The last piece of a robot wrist: it joins the final reducer to the customer's tool. Heights are from the reducer's output face; angles from +x.

- Reducer: centring recess 28, 3.5 deep; eight M4 threads on a 46 circle from 22.5°; a 4 mm dowel at 0° on the same circle.
- A fixed cover surrounds it, 107 mm across, with its front at height 8. Its shaft seal, for a 60 mm shaft, lies between heights 0 and 8.
- Tool face at height 42, to ISO 9409-1-50-4-M6: pilot 31.5, four M6 on 50 from 45°, a 6 mm dowel at 0°.
- An 8 mm wide key at −90° sets the axis's zero against the cover.

It carries 20 kg and 98 N m peak torque, and turns at 360°/s in abrasive spray. Make 300 a year.

Two bolt circles almost coincide, 46 and 50 mm, so angle keeps them apart. The M4 screws sit midway between tool threads and dowel, with over 2 mm of metal left. They go in from the tool face through 7.6 mm counterbores and clamp 13 mm. Peak torque is 98 / 0.023 = 4.3 kN, or 530 N a screw.

The piece is turned from both ends. A 28 mm boss centres it in the reducer. Next comes a 60 mm track for the seal, hardened and ground because grit in the spray would wear a soft one. A 90 mm disc follows, 2 mm ahead of the cover, and shields the seal from direct spray. The end is 63 mm across with the standard pilot, 7 mm deep.

A slot in the disc's rim takes the zero key. 42CrMo4 suits both the hardened track and the M6 threads, which customers will use often. The bore is 20 mm.

The model, in FreeCAD:

```python
"""Tool flange: z points to the tool, and the reducer's output face, from which the brief counts heights, lies on z = 97."""

import math

import FreeCAD as App
import Part
from FreeCAD import Vector

Z = Vector(0, 0, 1)
FLANGE_X = 139
LEAD_IN = 0.5
PITCH = {6: 1}
TAP_DRILL = {6: 5}
CLEAR = {4: 4.5}
DRILL_POINT = math.tan(math.radians(20))
SLIP = 0.04
WRIST_DOWEL = (4, 20)

J6_WAVE = {
    "flange_z": (11, 19),
    "output_screws": (46, 8, 4, 22.5),
    "dowel": WRIST_DOWEL,
    "recess": 28,  # centring bore in the output face
}
NOSE_X = 78
NOSE_COVER_X = 105
J6_OUTPUT = NOSE_X + J6_WAVE["flange_z"][1]
TOOL_FLANGE_D, TOOL_PILOT, TOOL_PCD = 63, 31.5, 50  # ISO 9409-1-50-4-M6


def polar(r, angle):
    return r * math.cos(math.radians(angle)), r * math.sin(math.radians(angle))


def ring(z, pcd, count, first=0):
    return [Vector(*polar(pcd / 2, first + k * 360 / count), z) for k in range(count)]


def revolved(points):
    """A body of revolution about z from (r, z)."""
    outline = Part.makePolygon([Vector(r, 0, z) for r, z in points + points[:1]])
    return Part.Face(outline).revolve(Vector(0, 0, 0), Z, 360)


def stepped(z, steps, sign=1):
    """The (r, z) line of steps (diameter, end) from z on, with its proud edges broken; sign is -1 in a bore."""
    points, sizes = [], [None, *(d for d, _ in steps), None]
    for before, (d, end), after in zip(sizes, steps, sizes[2:]):
        r = d / 2
        low, high = [other is None or sign * (d - other) > 0 for other in (before, after)]
        points += [(r - sign * LEAD_IN, z), (r, z + LEAD_IN)] if low else [(r, z)]
        points += [(r, end - LEAD_IN), (r - sign * LEAD_IN, end)] if high else [(r, end)]
        z = end
    return points


def drilled(at, out, d, depth):
    """Flat or through holes; "out" points to the tool."""
    return [Part.makeCylinder(d / 2, depth, point, -out) for point in at]


def blind(at, out, d, depth, drill, pilot_depth):
    """Tapped or reamed holes with their deeper, pointed pilot holes."""
    r, tip = d / 2, drill / 2
    tool = revolved([
        (0, -pilot_depth - tip * DRILL_POINT),
        (tip, -pilot_depth),
        (tip, -depth),
        (r, -depth),
        (r, 0),
        (0, 0),
    ])
    turn = App.Rotation(Z, out)
    return [tool.transformed(App.Placement(point, turn).toMatrix()) for point in at]


def tapped(at, out, size, depth):
    return blind(at, out, size, depth, TAP_DRILL[size], depth + 3 * PITCH[size])


def reamed(at, out, d, depth):
    return blind(at, out, d, depth, d - 0.2, depth + 1)


NOSE_TRACK_D, FLANGE_DISC_D = 60, 90


def gauge_slot(r, z, depth):
    """A stepped key lies in the slots of nose cover and tool flange when J6 stands at zero."""
    w, h, corner = 8, 12, 3.5
    slot = Part.makeBox(w, h, depth, Vector(-w / 2, -r - h / 2, z))
    return slot.makeFillet(corner, [e for e in slot.Edges if e.BoundBox.ZLength > 1])


outside = [
    (J6_WAVE["recess"] - SLIP, J6_OUTPUT),
    (NOSE_TRACK_D, NOSE_COVER_X + 2),
    (FLANGE_DISC_D, NOSE_COVER_X + 14),
    (TOOL_FLANGE_D, FLANGE_X),
]
inside = [(20, FLANGE_X - 7), (TOOL_PILOT, FLANGE_X)]
blank = revolved(stepped(J6_OUTPUT - 3, outside) + stepped(J6_OUTPUT - 3, inside, -1)[::-1])

FLANGE_GRIP = 13
pcd, count, screw, first = J6_WAVE["output_screws"]
dowel_d, dowel_length = J6_WAVE["dowel"]

cuts = []
# counterbores
cuts += drilled(ring(FLANGE_X, pcd, count, first), Z, 7.6, FLANGE_X - J6_OUTPUT - FLANGE_GRIP)
# J6 output screws
cuts += drilled(ring(J6_OUTPUT, pcd, count, first), -Z, CLEAR[screw], FLANGE_GRIP + 1)
# tool screws
cuts += tapped(ring(FLANGE_X, TOOL_PCD, 4, 45), Z, 6, 12)
# dowel
cuts += reamed([Vector(TOOL_PCD / 2, 0, FLANGE_X)], Z, 6, 9)
# dowel of the J6 output, which takes half of the dowel
cuts += reamed(ring(J6_OUTPUT, pcd, 1), -Z, dowel_d, dowel_length / 2)
# gauge slot of J6
cuts.append(gauge_slot(FLANGE_DISC_D / 2, NOSE_COVER_X + 2, 12.5))

result = blank.cut(cuts)
Part.show(result)
```
